- Fills the gap between two plates of a racing quadcopter, so that the upper one lies level on all its posts.
- Gap: 4.4 mm. Below is a 1.6 mm glass laminate plate on a 5 mm post; above, a 1.5 mm nylon plate.
- An M3 screw runs down its axis from above, tightened to 0.3 N m.
- Measured from that axis, a camera passes at 2.7 mm on one side and a propeller tip at 3.3 mm on the other.
- Sees rain, wet grass and crashes, and is handled whenever the camera is reset.
- 6,000 a year.

The screw pulls with about 0.3 / (0.2 × 0.003) = 500 N, and the spacer must keep its length under that for good. Plastic would creep, so I turn it from 6061-T6 bar and part it off in the same set-up, then tumble and anodise it against the wet.

The camera allows a radius of 2.7 mm. I make it 5 mm across, like the post below, which leaves 0.2 mm to the camera and 0.8 to the propeller. The bore is 3.2 mm, clear of the screw's thread. At the upper end a 0.3 mm countersink helps the screw in, and a 0.1 mm chamfer breaks the outer edge. That end face is the smallest section: 500 N on 6.7 mm² is 74 MPa, against a yield of 240. The length is the full 4.4 mm of the gap.

The part in CadQuery (millimetres):

```python
"""Spacer."""

import cadquery as cq

DECK_T = 1.6
LEAD_IN = 0.3  # countersink at the upper end of the bore
M3_CLEAR = 3.2
POST_D, POST_CHAMFER = 5, 0.1
SHORT_POST_L, TALL_POST_L = 24, 30  # stock lengths of round M3 standoffs
SPACER_L = TALL_POST_L - SHORT_POST_L - DECK_T

spacer = (
    cq.Workplane("XY")
    .circle(POST_D / 2)
    .extrude(SPACER_L)
    .faces(">Z")
    .edges()
    .chamfer(POST_CHAMFER)
    .faces(">Z")
    .workplane()
    .cskHole(M3_CLEAR, M3_CLEAR + 2 * LEAD_IN, 90)
)

result = spacer
```
